Copper coils lie in the slots of a steel stator core and must be insulated from it. One part lines each slot. Radii are from the motor's axis.

- Slot: flanks open outward at 10° included, 4.0 mm apart at 44.5 mm radius. The round floor has a 3.2 mm radius, centred at 58.6 mm.
- The slot's mouth toward the bore is 2.2 mm wide; another part closes it later and laps this one.
- Core length 80 mm. The taped end turns start 5 mm beyond each end.
- Drive of the 400 V class with a 600 V link; winding up to 155 °C.
- Wires are pushed in over it; resin fills the slot afterwards.
- 360,000 a year.

Every tenth of a millimetre here takes room from the copper, so this is a film and not a moulding. I use 0.25 mm PET film faced with aramid paper, for 155 °C. It is cut on a steel-rule die and bent hot over a form, which suits 360,000 a year without a costly tool.

The shape is a U that follows the slot with 0.02 mm of play. Its legs run from the round floor to 44.55 mm radius, just short of the shoulders at the mouth, so the steel flanks are covered to their end and the closing part can lap the legs.

It is 86 mm long and stands out 3 mm at each end of the core. That keeps the wires off the core's sharp edge and lengthens the path to earth, and it still ends 2 mm short of the taped end turns.

The part in CadQuery (millimetres):

```python
"""Slot liner."""

import math
import cadquery as cq

SHEET = 0.5
CORE_SHEETS = 160
CORE_L = CORE_SHEETS * SHEET
SLOTS = 36
SLOT_SHOULDER = 44.5
SLOT_END = 58.6
TOOTH = 3.8
SLOT_HALF_ANGLE = math.pi / SLOTS
SLOT_R = SLOT_END * math.sin(SLOT_HALF_ANGLE) - TOOTH / 2
LINER_T, LINER_PLAY, LINER_OUT = 0.25, 0.02, 3


def slot_flank(x, inset=0.0):
    """Half the width of a slot at x along its middle line; the teeth have parallel sides."""
    return (x * math.sin(SLOT_HALF_ANGLE) - TOOTH / 2 - inset) / math.cos(SLOT_HALF_ANGLE)


def slot_section(start, inset=0.0):
    """A round-bottomed slot along x, from start outward."""
    r = SLOT_R - inset
    x, y = SLOT_END - r * math.sin(SLOT_HALF_ANGLE), r * math.cos(SLOT_HALF_ANGLE)
    return (
        cq.Workplane("XY", origin=(0, 0, -LINER_OUT))
        .moveTo(x, y)
        .lineTo(start, slot_flank(start, inset))
        .lineTo(start, -slot_flank(start, inset))
        .lineTo(x, -y)
        .threePointArc((SLOT_END + r, 0), (x, y))
        .close()
    )


LINER_FROM = SLOT_SHOULDER + 0.05

length = CORE_L + 2 * LINER_OUT

film = (
    slot_section(LINER_FROM, LINER_PLAY)
    .extrude(length)
    .cut(slot_section(LINER_FROM - 1, LINER_PLAY + LINER_T).extrude(length))
)

result = film
```
